Please design the front skin of a welding machine's beam. The beam has two horizontal 30 mm square tubes with 2 mm corner radii, one above the other with 96 mm between them. They run between posts whose facing sides are 820 mm apart. The skin closes the front and ties the tubes together.

Positions are from the middle of the skin's lower edge, seen from the front. The gap between the tubes is centred 80 up. A touchscreen needs a 119 x 93 mm opening centred 313 left and 79 up. A weld head hangs on three M8 bolts on the centre line, 42, 79 and 116 up. They screw into a steel pad behind the skin. The head pushes up with as much as 200 N.

Soft motor and sensor leads loop over the beam's top and move with the head. One is held by a clip with an M4 screw, 40 left and 46 behind the front. We build 200 a year.

The skin is 2 mm DC01 sheet, laser-cut and folded to a channel 160 high and 820 long. The two tubes and the gap between them make 156, and the two lips add 2 each.

The lips reach over the tubes to 30 mm behind the front. At the front the leads therefore run over a bend of 4 mm outside radius and not over a cut edge, which would wear through their jackets. At the back the leads come up from behind across the top lip's end, which stands 2 proud of the tube. Cut square, it would chafe them, so the upper edges of that end and of the tab are rounded to 1 mm. This is ground on the flat blank, before folding, and no weld is laid on it where the leads cross. The inside radius is 2, like the tubes' corners, so the tubes seat fully before welding.

The screen opening stays between the tubes. The three 9 mm holes only pass the M8 bolts, since the pad behind has the threads and the sheet is clamped.

The clip's screw lies 46 behind the front, past the lip's end. A tab 28 wide extends the top lip to 56 there, so the clip needs no bracket of its own.

The part in CadQuery (millimetres):

```python
"""Beam face. Folded back round both tubes, so that cables meet no cut edge at the front, and a rounded one at the back.

It is drawn lying on its front, from the middle of its lower edge: x to the left as seen from the front, y up, z back.
BEAM_Y and BEAM_Z are the places of its front and lower edge in the machine; the clip, screen and bolts are given in the machine too.
"""

import cadquery as cq

CLEAR = {3: 3.4, 4: 4.5, 5: 5.5, 6: 6.6, 8: 9}
TUBE = 30
TUBE_R = 2
LEG_X = 425
CROSS_L = 2 * LEG_X - TUBE
BEAM_Y, BEAM_Z, BEAM_H, SKIN_T = 20, 945, 160, 2
CLIP_TAB, CLIP_AT = (28, 56), (-50, 66)  # a tab behind the beam's top edge carries the clip of a sensor lead
CLIP_ARM = 10
LIP_EDGE = 1  # rounding where moving leads cross the top lip's end and the tab
SCREEN_X = -313
SCREEN_Z = 1024
SCREEN_CUT = (119, 93)
DOVE_BOLT_Z = (987, 1024, 1061)

CLIP_TAB_X = -(CLIP_AT[0] + CLIP_ARM)  # the face is drawn as seen from behind

# the folded sheet
inside = (
    cq.Workplane("XY", origin=(0, SKIN_T, SKIN_T))
    .box(CROSS_L, BEAM_H - 2 * SKIN_T, TUBE, centered=(True, False, False))
    .edges("|X and <Z")
    .fillet(TUBE_R)
)
piece = (
    cq.Workplane("XY")
    .box(CROSS_L, BEAM_H, TUBE, centered=(True, False, False))
    .edges("|X and <Z")
    .fillet(TUBE_R + SKIN_T)
    .cut(inside)
)

# the clip's tab
tab = (
    cq.Workplane("XY", origin=(CLIP_TAB_X, BEAM_H - SKIN_T, TUBE / 2))
    .box(CLIP_TAB[0], SKIN_T, CLIP_TAB[1] - TUBE / 2, centered=(True, False, False))
    .edges("|Y")
    .fillet(4)
)
piece = (
    piece.union(tab)
    .faces(">Y")
    .edges()
    .filter(lambda e: e.Center().z > TUBE - 1)  # only those at the back
    .fillet(LIP_EDGE)
)
clip_hole = (
    cq.Workplane("XZ", origin=(CLIP_TAB_X, BEAM_H, CLIP_AT[1] - BEAM_Y))
    .circle(CLEAR[4] / 2)
    .extrude(SKIN_T)
)

# the openings in the front
screen = (
    cq.Workplane("XY", origin=(-SCREEN_X, SCREEN_Z - BEAM_Z, 0))
    .box(*SCREEN_CUT, SKIN_T, centered=(True, True, False))
    .edges("|Z")
    .fillet(1)
)
bolts = (
    cq.Workplane("XY")
    .pushPoints([(0, z - BEAM_Z) for z in DOVE_BOLT_Z])
    .circle(CLEAR[8] / 2)
    .extrude(SKIN_T)
)

result = piece.cut(clip_hole).cut(screen).cut(bolts)
```
